- Hub of the plain wheel that guides a rubber track round the front of a small crawler. 240 a year.
- All positions are from the wheel's mid-plane.
- Carries a steel disc 20 mm thick with a 60 mm bore, centred on the mid-plane. The disc must neither turn nor creep sideways.
- Turns on two sealed bearings 6004 (20 × 42 × 12 mm), whose inner end faces lie 34 mm either side.
- A fixed sleeve, 25 mm across, passes through between the bearings.
- The legs of the fork that holds the axle are 97.6 mm apart once clamped.
- Beside the disc, the track's guide lugs come within 90 mm of the axis.
- Radial load at the disc: up to 8.6 kN, when the crawler reverses at full torque.
- Mud and water.

The disc is best held without screws in the mud, so I press it on. The seat is 60.095 mm across, about 0.1 mm over the bore, and 20 mm long. A 66 mm shoulder stops the disc on one side. On the other the hub drops to 56 mm, so the disc slides freely until it reaches its seat.

Thick C45 tube saves boring out a solid bar. Each end has a 41.98 mm bearing seat, 14 mm deep, that grips the outer ring, which turns with the wheel. The bore narrows to 36 mm between them and leaves a 3 mm step for each ring to bear on.

Half the load, 4.3 kN, acts 30 mm from the disc's edge. That is 129 N m on the 56/36 mm section, or 9 MPa, so the bearings set the size rather than the strength. At 96 mm long, the hub clears each fork leg by 0.8 mm.

The model, in CadQuery:

```python
"""Idler hub."""

import cadquery as cq

THICK = 20
PRESS = 0.095
RING_GRIP = 0.02
RACE_D = 42
RACE_SEAT = (RACE_D - RING_GRIP) / 2
HUB_D = 60
HUB_HALF = 48
HUB_BOSS = 56
HUB_BORE = 36
BEARING_Z = 34
IDLER_SHOULDER = 66


def both_ends(half):
    """A half section that is the same at both ends, from its half at +z."""
    return [*half, *[(r, -z) for r, z in reversed(half)]]


BEARING_SEAT = [(RACE_SEAT + 0.5, HUB_HALF), (RACE_SEAT, HUB_HALF - 0.5), (RACE_SEAT, BEARING_Z), (HUB_BORE / 2, BEARING_Z)]

shoulder, seat, boss = IDLER_SHOULDER / 2, (HUB_D + PRESS) / 2, HUB_BOSS / 2

profile = [
    (shoulder - 1, -HUB_HALF),
    (shoulder, -HUB_HALF + 1),
    (shoulder, -THICK / 2),
    (seat, -THICK / 2),
    (seat, THICK / 2 - 1),
    (seat - 1, THICK / 2),
    (boss, THICK / 2),
    (boss, HUB_HALF - 1),
    (boss - 1, HUB_HALF),
    *both_ends(BEARING_SEAT),
]

result = cq.Workplane("XZ").polyline(profile).close().revolve(360, (0, 0, 0), (0, 1, 0))
```
